Cameras follow the end joint of each finger by a small reflective dome, 3 mm in diameter, over the nail of a glove. The dome has a flat underside and needs a firm seat on the stretch cloth, which must not rock as the finger presses on things. One design should serve all five digits, 200 a year: the back of the cloth has a radius of about 8.6 mm on the fingers and 11.5 mm on the thumb, which also curves away lengthwise. It carries no load but knocks.

One plate for two radii has to suit the larger. I give the underside a 12 mm radius, so across the thumb it fits closely; only its ends stand off, by some 0.5 mm. On a finger it touches along the middle, and its long edges stand off by some 0.4 mm. The adhesive fills both gaps.

The plate is 10 mm long and 9 mm wide, about the size of a nail, so it spreads the bond and keeps the dome from tilting with the cloth. Corners of 2.5 mm don't catch. It is 1.1 mm thick in the middle. There the round top is cut to a flat 3.2 mm wide, just enough for the dome's flat side.

Resin printing gives this small curved piece directly, and 200 a year don't justify a mould.

The part in FreeCAD (millimetres):

```python
"""Nail plate."""

import FreeCAD as App
import Part
from FreeCAD import Vector

NAIL_L, NAIL_W, NAIL_T, NAIL_SEAT = 10, 9, 1.1, 12


def cylinder_along_x(radius):
    cylinder = Part.makeCylinder(radius, 2 * NAIL_L, Vector(0, 0, -NAIL_L))
    cylinder.rotate(Vector(0, 0, 0), Vector(0, 1, 0), 90)
    cylinder.translate(Vector(0, 0, -NAIL_SEAT))
    return cylinder


# Carries the marker by which cameras follow the end joint
plate = Part.makeBox(NAIL_L, NAIL_W, 3 * NAIL_T, Vector(-NAIL_L / 2, -NAIL_W / 2, -2 * NAIL_T))
corners = [e for e in plate.Edges if e.BoundBox.ZLength > 2 * NAIL_T]
plate = plate.makeFillet(2.5, corners)
plate = plate.common(cylinder_along_x(NAIL_SEAT + NAIL_T + 0.1))
plate = plate.cut(cylinder_along_x(NAIL_SEAT))

result = plate
Part.show(result)
```
